Design the shaft that ties together the moulded cams, cranks and clutch hub of a toy's drive. Each toy has two alike; the yearly need is 1,000,000.

- Torque: up to 0.28 N m, when the clutch slips.
- Every piece on it must turn with it and be pressed on from an end by hand press. Their seats will be made to suit the shaft.
- The pieces are set at different angles by small lugs, which can tell steps of 60° apart.
- From the outer face of the crank at one end to the outer end of the journal at the other is 39 mm. The shaft may not stand out at the crank, and the far seat is blind and needs a floor of at least 0.7 mm.
- The moulded pieces are the journals, and turn in the gearbox's walls; the shaft itself touches no bearing.

Drawn hexagon bar gives drive and location with no keyway or knurl, and its six places match the 60° steps that the lugs can sort. It needs only cutting to length and chamfering, so at a million a year it is cheaper than a milled flat.

I take 3 mm across flats. At 0.28 N m the torsion is 280/(0.188 × 3³) = 55 MPa, far below what free-cutting steel bears, and the cams can keep small hubs.

The length is 38 mm. It ends 0.2 mm inside the crank's face and leaves 0.8 mm of floor in the blind seat.

Each end has a 45° chamfer that takes 0.5 mm off the corners and leaves an end face 2.46 mm across. That is smaller than the flats, so the shaft finds a tight hexagon seat before it starts to press, and no sharp corner shaves the plastic.

CAD program (CadQuery, mm):

```python
"""Hexagon shaft."""

import math
import cadquery as cq

HEX = (3, 38)  # cam and crank shaft
SHAFT_CHAMFER = 0.5  # on the corners


def shaft_end(flats):
    """The radius of a hexagon shaft's end face."""
    return round(flats / math.sqrt(3) - SHAFT_CHAMFER, 2)


def hexagon_shaft(flats, length):
    end = shaft_end(flats)
    chamfered = (  # a chamfer at each end
        cq.Workplane("XZ")
        .polyline([(0, 0), (end, 0), (end + 1, 1), (end + 1, length - 1), (end, length), (0, length)])
        .close()
        .revolve(360, (0, 0), (0, 1))
    )
    return cq.Workplane("XY").polygon(6, 2 * flats / math.sqrt(3)).extrude(length).intersect(chamfered)


result = hexagon_shaft(*HEX)
```
